A robot joint passes its wires through a slip ring at the output. The slip ring's inner half must be held still from the driver board at the joint's back, through the middle of everything that turns. This part does that. Depths count back from the output face.

- Slip ring: a 5.14 mm stub, from 6 mm deep to beyond the face; its turning body begins 2 mm in front of the face.
- Board: a rubber grommet of 5.5 mm bore, from 84.6 to 88.4 mm deep.
- Around it: a steel tube of 6.5 mm bore that turns with the output, up to a full turn each way.
- Inside it: two 2.2 mm wires and one of 1.8 mm.
- Load: only the slip ring's drag. Twenty are needed a year.

There is 6.5 mm outside and a bundle of nearly 5 mm inside, so only a thin-walled tube fits. Stock stainless tube of 6 x 5.2 mm leaves 0.25 mm all round to the turning bore, and slips over the 5.14 mm stub with a gap for adhesive.

The only work is to saw it to 88.6 mm and deburr both ends, inside and out, as a sawn edge would cut into the wires' insulation and the rubber of the grommet. The front end stops 1.5 mm past the output face, 0.5 mm short of the slip ring's turning body, and overlaps the stub by 7.5 mm for the bond. The rear end stops 87.1 mm deep, inside the grommet. The 5.5 mm rubber bore is stretched over the 6 mm tube and grips it, which is enough against the drag of a slip ring. It also lets the tube be pulled out again with the slip ring, so there is no flange, flat or thread.

The model, in CadQuery:

```python
"""Medium torque tube."""

import cadquery as cq

SPIGOT_LONG = 2
FRONT_WALL = 10
WINDING = 3
FLANGE_THICK = 4
FLANGE_SPIGOT = 2
PILLAR_LONG = 20
BOARD_THICK = 1.6
TORQUE_TUBE = (6, 5.2)

gear_rear, stack = 32, 12
motor_front = gear_rear + FRONT_WALL
rear = motor_front + WINDING + stack + WINDING + FLANGE_SPIGOT
board = rear + FLANGE_THICK + PILLAR_LONG

outside, inside = TORQUE_TUBE
low, high = 0.5 - board - BOARD_THICK, SPIGOT_LONG - 0.5

result = (
    cq.Workplane("XY")
    .workplane(offset=low)
    .circle(outside / 2)
    .circle(inside / 2)
    .extrude(high - low)
)
```
